- Closes a servo motor's rear; holds its brake, rear bearing and encoder.
- Datum: front joint face and shaft axis; x toward the leads. Sizes in mm.
- Front: 60 square frame with 56 H6 bore, sealed by a 1 mm O-ring. Four M3 tie screws at (16.5, 26.5) and every 90°, driven from behind.
- Brake: magnet 49.95 across, rear face at 34.5, three M3 screws on radius 17.5 at 30, 130, 230°. Plates ahead are 50.5 across.
- Bearing: 28 x 8, from 35; washer and shim take 1.7 behind it.
- Rear face at 46.5: encoder base 43.65 across, three M2.5 on radius 17.5 at 70, 180, 290°. Cap bore 47.6, four M3 at (-16.5, 26.5) and every 90°.
- Lead side, x = 30, 4 behind datum: M2.5 at y ±11, M3 earth at y 0. The M2.5 screws hold the lead block; its gasket encloses the earth hole and crosses the front joint, which also gets liquid sealant.
- Corners: 5 mm radius clear round the four mounting bolts on a 70 mm circle, for their key.
- Loads: 69 N radial at the bearing, 2.3 N m from the brake.
- 100 °C, IP67; 20,000 a year.

One casting can hold the bearing, brake and encoder on a common axis, and 20,000 a year pays for its die. A380 is cast with 0.7° of draft outside and 1.2° in the main core. Faces and seats get 0.6 mm of stock and are then turned.

The rear wall is 3 mm thick. A 33.5 mm hub carries the bearing. Six screw posts merge into it, and 3 mm webs tie them to the outer wall. The posts' uneven angles let brake and encoder go in one way only. Their sketch faces forward and mirrors its angles, so the program enters them negative. Entered as they are, they would put the post for the brake screw at 30° at 330°; that screw would cross 9 mm of open room beside the hub and pull on the bare 3 mm wall. A 50 mm register, 4 mm long, centres the magnet.

Each tie screw bears 5.5 mm behind the joint, at the bottom of an open channel of 3.5 mm radius. Screws from the rear face would be 41 mm longer. The channel leaves about 1.8 mm of wall to the brake's room.

The front spigot's groove leaves the 1 mm O-ring 0.75 mm of room, which squeezes it by a quarter. At the rear, one turned ring centres the cap outside and the encoder base inside.

CAD program (build123d, mm):

```python
"""Brake housing."""

import functools
import math
from build123d import *

SIDE = 60
HALF = SIDE / 2
BOLT_CIRCLE = 70
RELIEF_R, EDGE_R = 5, 1.5  # room for the bolts' key along each corner
SCREW_ACROSS, SCREW_OUT = 16.5, 26.5  # tie screws and cap screws stand in opposite pinwheels
CHANNEL_R, RIDGE_R = 3.5, 1  # channel that leads to each tie screw
STOCK = 0.6  # on the machined faces of the castings
PITCH = {2: 0.4, 2.5: 0.45, 3: 0.5, 5: 0.8}  # ISO metric coarse
CLEAR = {2.5: 2.9, 3: 3.4}  # clearance holes
HOUSING_AT = 75
CAP_AT = 121.5
HOUSING_L = CAP_AT - HOUSING_AT
YOKE_BACK = 109.5
REAR_BEARING_AT = 110
REAR_BEARING = (12, 28, 8, 17.1)  # 6001
REAR_SEAT_D = REAR_BEARING[1] + 0.01  # 0.007 to 0.022 over the ring, which slides under its wave washer
WAVE_H = 1.4
SHIM_T = 0.3
CORD_ROOM = 0.75
CORD_GROOVE = 1.3
SPIGOT_L, SPIGOT_PLAY, LEAD_IN = 3, 0.04, 0.3
CORE_D = 56
HOUSING_DRAFT, CORE_DRAFT = 0.7, 1.2
TIE_SEAT = 5.5  # thickness under the tie screws' heads
HOUSING_MOUTH_D, REAR_WALL, REGISTER_L = 52, 3, 4
REAR_HUB_D, REAR_HOLE_D, POST_D, WEB_T = 33.5, 20, 7.2, 3
POST_R = 17.5  # brake screws and encoder screws
BRAKE_POSTS, ENCODER_POSTS = (30, 130, 230), (70, 180, 290)  # uneven, so that each goes in one way only
CAP_SPIGOT_D, CAP_SPIGOT_H, BASE_REGISTER_D = 47.4, 2, 44
CAP_THREAD, BOARD_THREAD = 8, 7
BRAKE_D = 50
BLOCK_AT = 70.5
BLOCK_SCREW_X, BLOCK_SCREW_Y = 8.5, 11
BLOCK_THREAD = 3.2


def polar(r, angle):
    return r * math.cos(math.radians(angle)), r * math.sin(math.radians(angle))


def turn(point, angle):
    """A corner (x, y, and its radius if it has one) turned about the origin."""
    c, s = polar(1, angle)
    return (point[0] * c - point[1] * s, point[0] * s + point[1] * c, *point[2:])


def around(corners, count):
    return [turn(p, 360 * k / count) for k in range(count) for p in corners]


def slope(degrees):
    return math.tan(math.radians(degrees))


def outline(corners, plane=Plane.XY):
    """A polygon whose corners are (x, y) or (x, y, radius)."""
    with BuildSketch(plane) as sketch:
        Polygon(*[p[:2] for p in corners], align=None)
        for radius in sorted({p[2] for p in corners if len(p) > 2}):
            at = [Vector(p[:2]) for p in corners if p[2:] == (radius,)]
            fillet([v for v in sketch.vertices() if any((Vector(v) - p).length < 1e-4 for p in at)], radius)
    return sketch.sketch


def section(corners):
    """The half section (radius, z) of a round feature."""
    return outline(corners, Plane.XZ)


def filled(profile):
    """A profile (radius, z) closed along the axis."""
    return section([(0, profile[0][1]), *profile, (0, profile[-1][1])])


def drilled_depth(d, thread_length, flat=False):
    """How deep the tap drill's full diameter goes in a blind hole."""
    return thread_length + (1.6 if flat else 3) * PITCH[d]


def tapped_hole(d, length, flat=False):
    """The room of a blind tapped hole, from z = 0 down; in a thin wall it is short, with a flat floor."""
    core, depth = (d - PITCH[d]) / 2, drilled_depth(d, length, flat)
    tip = 0 if flat else core * slope(31)
    with BuildPart() as hole:
        revolve(section([(0, 0), (d / 2, 0), (d / 2, -length), (core, -length), (core, -depth), (0, -depth - tip)]), Axis.Z)
    return hole.part


BOLT_AT = polar(BOLT_CIRCLE / 2, 45)
TIES = around([(SCREW_ACROSS, SCREW_OUT)], 4)
CAP_SCREWS = around([(-SCREW_ACROSS, SCREW_OUT)], 4)
RELIEF_AT = BOLT_AT[0] - RELIEF_R
BODY_CORNERS = around([(HALF, RELIEF_AT, EDGE_R), (RELIEF_AT, RELIEF_AT, RELIEF_R), (RELIEF_AT, HALF, EDGE_R)], 4)


def channelled_outline(plane):
    """The body's outline with the channel of each tie screw; a round ridge parts it from the corner relief."""
    tie, bolt = Vector(TIES[0]), Vector(BOLT_AT)
    near, far, apart = CHANNEL_R + RIDGE_R, RELIEF_R + RIDGE_R, (bolt - tie).length
    swing = math.degrees(math.acos((near**2 + apart**2 - far**2) / (2 * near * apart)))
    ridge = tie + (bolt - tie).normalized().rotate(Axis.Z, -swing) * near
    wall = SCREW_ACROSS - CHANNEL_R
    quarter = [((HALF, RELIEF_AT - EDGE_R), 0), ((HALF - EDGE_R, RELIEF_AT), -EDGE_R), ((bolt.X, RELIEF_AT), 0),
               (tuple(ridge + (bolt - ridge) * RIDGE_R / far)[:2], RELIEF_R), (tuple(ridge + (tie - ridge) * RIDGE_R / near)[:2], -RIDGE_R),
               ((wall, SCREW_OUT), CHANNEL_R), ((wall, HALF - RIDGE_R), 0), ((wall - RIDGE_R, HALF), -RIDGE_R)]
    ends = around([end for end, _ in quarter], 4)
    with BuildSketch(plane) as sketch:
        with BuildLine():
            for k, (_, radius) in enumerate(quarter * 4):
                RadiusArc(ends[k - 1], ends[k], radius) if radius else Line(ends[k - 1], ends[k])
        make_face()
    return sketch.sketch


def spigot_profile(d, face, way):
    """The spigot that enters the frame, from the joint face outward: the O-ring's groove, the register, the lead-in."""
    r, floor = (d - SPIGOT_PLAY) / 2, d / 2 - CORD_ROOM
    steps = [(floor, 0), (floor, CORD_GROOVE), (r, CORD_GROOVE), (r, SPIGOT_L - LEAD_IN), (r - LEAD_IN, SPIGOT_L)]
    return [(radius, face + way * z) for radius, z in steps]


YOKE_SEAT = YOKE_BACK - HOUSING_AT
WAVE_SEAT = REAR_BEARING_AT + REAR_BEARING[2] + WAVE_H + SHIM_T - HOUSING_AT
HOUSING_END = HOUSING_L + CAP_SPIGOT_H
REAR_BORE = [(BRAKE_D / 2 + LEAD_IN, YOKE_SEAT - REGISTER_L), (BRAKE_D / 2, YOKE_SEAT - REGISTER_L + LEAD_IN), (BRAKE_D / 2, YOKE_SEAT),
             (REAR_SEAT_D / 2 + LEAD_IN, YOKE_SEAT), (REAR_SEAT_D / 2, YOKE_SEAT + LEAD_IN), (REAR_SEAT_D / 2, WAVE_SEAT)]
CAP_SPIGOT = [(CAP_SPIGOT_D / 2 - LEAD_IN, HOUSING_END), (CAP_SPIGOT_D / 2, HOUSING_END - LEAD_IN), (CAP_SPIGOT_D / 2, HOUSING_L)]
BASE_REGISTER = [(BASE_REGISTER_D / 2 + LEAD_IN, HOUSING_END), (BASE_REGISTER_D / 2, HOUSING_END - LEAD_IN), (BASE_REGISTER_D / 2, HOUSING_L)]
EARTH_AT = BLOCK_AT + BLOCK_SCREW_X  # inside the gasket, between the lead block's rear screws
HOUSING_BLOCK_HOLES = [(HALF, side * BLOCK_SCREW_Y, EARTH_AT - HOUSING_AT) for side in (-1, 1)]


@functools.cache
def housing_casting():
    """As it leaves the die, which parts at the front joint face."""
    parting, floor, lean = Plane.XY.offset(-STOCK), HOUSING_L - REAR_WALL, slope(CORE_DRAFT)
    with BuildPart() as casting:
        extrude(channelled_outline(parting), amount=HOUSING_L + 2 * STOCK, taper=HOUSING_DRAFT)
        extrude(outline(BODY_CORNERS, parting), amount=TIE_SEAT + STOCK, taper=HOUSING_DRAFT)
        spigot, ring, tip = CORE_D / 2 + STOCK, CAP_SPIGOT_D / 2 + STOCK, -SPIGOT_L - STOCK
        revolve(filled([(spigot - 0.2, tip), (spigot, -STOCK)]), Axis.Z)
        revolve(section([(BASE_REGISTER_D / 2 - STOCK, HOUSING_L), (ring, HOUSING_L), (ring - 0.2, HOUSING_END + STOCK),
                         (BASE_REGISTER_D / 2 - STOCK + 0.2, HOUSING_END + STOCK)]), Axis.Z)
        step, register = YOKE_SEAT - REGISTER_L, BRAKE_D / 2 - STOCK + 0.2
        revolve(filled([(HOUSING_MOUTH_D / 2, tip), (HOUSING_MOUTH_D / 2 - (step - tip) * lean, step), (register, step),
                        (register - 0.5, floor, 1.2)]), Axis.Z, mode=Mode.SUBTRACT)
        with BuildSketch(-Plane.XY.offset(floor + 0.5)) as webs:  # bearing hub, screw posts and their webs
            Circle(REAR_HUB_D / 2)
            for angle in BRAKE_POSTS + ENCODER_POSTS:
                with Locations(Rot(0, 0, -angle)):  # negative, since this sketch faces forward and mirrors its angles
                    Rectangle(BRAKE_D / 2, WEB_T, align=(Align.MIN, Align.CENTER))
                    with Locations((POST_R, 0)):
                        Circle(POST_D / 2)
            fillet([v for v in webs.vertices() if Vector(v).length < POST_R + POST_D], 0.9)
        extrude(amount=floor - YOKE_SEAT + STOCK + 0.5, taper=2)
        roots = casting.edges().filter_by_position(Axis.Z, floor - 0.01, floor + 0.01)
        fillet([e for e in roots if math.hypot(e.center().X, e.center().Y) < POST_R + POST_D * 2 / 3], 0.6)
        seat = REAR_BEARING[1] / 2 - STOCK
        revolve(filled([(seat + 0.3, YOKE_SEAT - STOCK), (seat - 0.2, WAVE_SEAT - STOCK), (REAR_HOLE_D / 2 + 0.2, WAVE_SEAT - STOCK),
                        (REAR_HOLE_D / 2, HOUSING_L + STOCK)]), Axis.Z, mode=Mode.SUBTRACT)
    return casting.part


with BuildPart() as housing:
    add(housing_casting())
    revolve(section([(SIDE, 0), *spigot_profile(CORE_D, 0, -1), (0, -SPIGOT_L), (0, -SIDE), (SIDE, -SIDE)]), Axis.Z, mode=Mode.SUBTRACT)
    revolve(section([(0, SIDE), (0, HOUSING_L), *BASE_REGISTER[::-1], *CAP_SPIGOT, (SIDE, HOUSING_L), (SIDE, SIDE)]), Axis.Z, mode=Mode.SUBTRACT)
    revolve(filled(REAR_BORE), Axis.Z, mode=Mode.SUBTRACT)
    with Locations(*TIES, *[polar(POST_R, a) for a in BRAKE_POSTS]):
        Hole(CLEAR[3] / 2)
    with Locations(*[(x, y, HOUSING_L) for x, y in CAP_SCREWS]):
        add(tapped_hole(3, CAP_THREAD), mode=Mode.SUBTRACT)
    with Locations(*[(*polar(POST_R, a), HOUSING_L) for a in ENCODER_POSTS]):
        add(tapped_hole(2.5, BOARD_THREAD), mode=Mode.SUBTRACT)
    with BuildSketch(Plane.YZ.offset(HALF)):
        with Locations((0, EARTH_AT - HOUSING_AT)):
            Circle(3 / 2)
    extrude(amount=-HALF, mode=Mode.SUBTRACT)
    with Locations(*[Location(mouth, (0, 90, 0)) for mouth in HOUSING_BLOCK_HOLES]):
        add(tapped_hole(2.5, BLOCK_THREAD, flat=True), mode=Mode.SUBTRACT)

result = housing.part
```
